In each hip and knee of a powered leg brace, this part is the joint's output: it takes torque from a strain wave gear to the next link. Heights are along the joint's axis from the middle of the next link's fork.

- Crossed roller bearing, 65 mm outside, from −18.5 to −8.5. Its outer ring must be clamped.
- Above it, a loose spacer ring to 3, then the gear's ring, 85 mm outside, to 10, with twelve M3 threads on a 79 mm circle. A 3 mm pin clocks the ring on that circle.
- A lid, 85 mm across, from 10 to 12.
- The fork's cheeks are 26.1 mm apart, with two 9 mm fitted bolts 70 mm from the axis, 24 mm apart.
- A 5 mm stop pin runs in a fixed groove of 39.5 mm radius below −22. Its place differs between hip, left knee and right knee: 0° and ±125° from the link.
- Housing: 47 mm radius inside, floor at −22.
- Peak torque 100 N m. 160 a year, one piece for all places.

One 85 mm bore centres spacer, gear ring and lid together. Below it the bearing's seat is 9.8 mm deep for a 10 mm ring, so the spacer clamps the ring with 0.2 mm of nip.

Twelve M3 screws come up from below, with their heads sunk. They carry the torque by friction through the clamped bearing ring, at a radius of about 31 mm: 12 × 3.6 kN × 0.1 × 31 mm = 134 N m, against 100. The pin's hole only clocks the ring.

The body is 93 mm across, which leaves a 4 mm wall round the bore and 0.5 mm to the housing. A tang, 26 mm thick and 44 mm wide, enters the fork. At the bolts its stress is 100 N m / 5.2 cm³ = 19 N/mm². Radii of 6.5 mm blend it into the body.

Three stop-pin holes let the same piece serve everywhere. It is milled and bored from 7075, since a tang on a round body can't be turned whole.

The model, in build123d:

```python
"""Drum."""

from build123d import *

HARD_STOP = {"abduction": (-8, 23), "knee": (-5, 115), "ankle": (-27, 17)}  # a hardened pin meets the end of its arc groove
CLEAR = {3: 3.4, 4: 4.5, 5: 5.5, 6: 6.6, 8: 9}  # ISO 273 medium
LEAD = 0.4
PRESS = 0.02
NIP = 0.2
ROLLER_BEARING = (40, 65, 10)  # crossed roller ring
ROLLER_LIP = 58


def circle_of(diameter, count, start=0):
    return [polar(diameter / 2, start + 360 * k / count) for k in range(count)]


def grid(xs, ys):
    return [(x, y) for x in xs for y in ys]


def both(size):
    return -size, size


BEARING_Z = -18.5
GEAR = {"outside": 85, "width": 7, "circle": 79, "teeth_d": 63.5, "length": 17, "boss": 40, "boss_t": 5, "pilot": 24, "bolts": 32, "bore": 14, "flat": 6, "ratio": 100}  # short cup set 25
HUB_FACE = -7
GEAR_TOP = HUB_FACE + GEAR["length"]
SPLINE_SCREWS = circle_of(GEAR["circle"], 12, 15)
SPLINE_DOWEL = (3, 24)
DOWEL_ANGLE = 150
DOWEL_AT = [polar(GEAR["circle"] / 2, DOWEL_ANGLE)]
SPLINE_COUNTERBORE = (6.2, 5.5)
DRUM_R, DRUM_BOTTOM, TANG_HALF_T, TANG_HALF_W, TANG_END, TANG_CORNER, TANG_ROOT = 46.5, -21.5, 13, 22, 79, 9, 5
TANG_BOLTS = grid((70,), both(12))
TANG_HOLE = 9
STOP_R = 39.5
STOP_PIN = (5, 12)
STOP_DEPTH = 3
KNEE_STOP = 180 - sum(HARD_STOP["knee"]) / 2


def disc(d, z0, z1, at=((0, 0),), mode=Mode.ADD):
    with Locations(*[(x, y, (z0 + z1) / 2) for x, y in at]):
        Cylinder(d / 2, abs(z1 - z0), mode=mode)


def layer(sketch, z0, z1, mode=Mode.ADD, plane=Plane.XY):
    """Extrudes a sketch from z0 to z1 along the plane's normal."""
    extrude(plane.offset(z0) * sketch, amount=z1 - z0, dir=plane.z_dir, mode=mode)


def facing(points, normal):
    return [Location(Plane(p, z_dir=normal)) for p in points]


def top(points, z):
    return facing([(x, y, z) for x, y in points], (0, 0, 1))


def under(points, z):
    return facing([(x, y, z) for x, y in points], (0, 0, -1))


CENTRE = [(0, 0)]
DOWN = (Align.CENTER, Align.CENTER, Align.MAX)


def hole(mouths, d, depth, lead=0):
    with Locations(*mouths):
        Cylinder(d / 2, depth, align=DOWN, mode=Mode.SUBTRACT)
        if lead:
            Cone(d / 2, d / 2 + lead, lead, align=DOWN, mode=Mode.SUBTRACT)


def outline(points, radius=0):
    """A polygon of (x, y) or (x, y, corner radius)."""
    with BuildSketch() as sketch:
        with BuildLine():
            Polyline(*[p[:2] for p in points], close=True)
        make_face()
        for x, y, *own in points:
            if corner := own[0] if own else radius:
                fillet(sketch.vertices().sort_by_distance((x, y, 0))[0], corner)
    return sketch.sketch


seat = BEARING_Z + ROLLER_BEARING[2] - NIP
with BuildSketch() as shape:
    Circle(DRUM_R)
    add(outline([(0, -TANG_HALF_W), (TANG_END, -TANG_HALF_W, TANG_CORNER), (TANG_END, TANG_HALF_W, TANG_CORNER), (0, TANG_HALF_W)]))
    fillet([v for v in shape.vertices() if abs(abs(v.Y) - TANG_HALF_W) < 0.01 and v.X < DRUM_R], TANG_ROOT + 1.5)
with BuildPart() as drum:
    layer(shape.sketch, *both(TANG_HALF_T))
    disc(2 * DRUM_R, DRUM_BOTTOM, -TANG_HALF_T)
    hole(top(CENTRE, TANG_HALF_T), GEAR["outside"], TANG_HALF_T - seat, LEAD)
    hole(top(CENTRE, seat), ROLLER_BEARING[1], seat - BEARING_Z, LEAD)
    hole(top(CENTRE, seat), ROLLER_LIP, seat - DRUM_BOTTOM)
    hole(under(SPLINE_SCREWS, DRUM_BOTTOM), CLEAR[3], seat - DRUM_BOTTOM)
    hole(under(SPLINE_SCREWS, DRUM_BOTTOM), *SPLINE_COUNTERBORE)
    hole(top(DOWEL_AT, seat), SPLINE_DOWEL[0] - PRESS, seat - GEAR_TOP + SPLINE_DOWEL[1])
    hole(under([polar(STOP_R, a) for a in (-KNEE_STOP, 0, KNEE_STOP)], DRUM_BOTTOM), STOP_PIN[0] - PRESS, STOP_PIN[1] - STOP_DEPTH)
    hole(top(TANG_BOLTS, TANG_HALF_T), TANG_HOLE, 2 * TANG_HALF_T)

result = drum.part
```
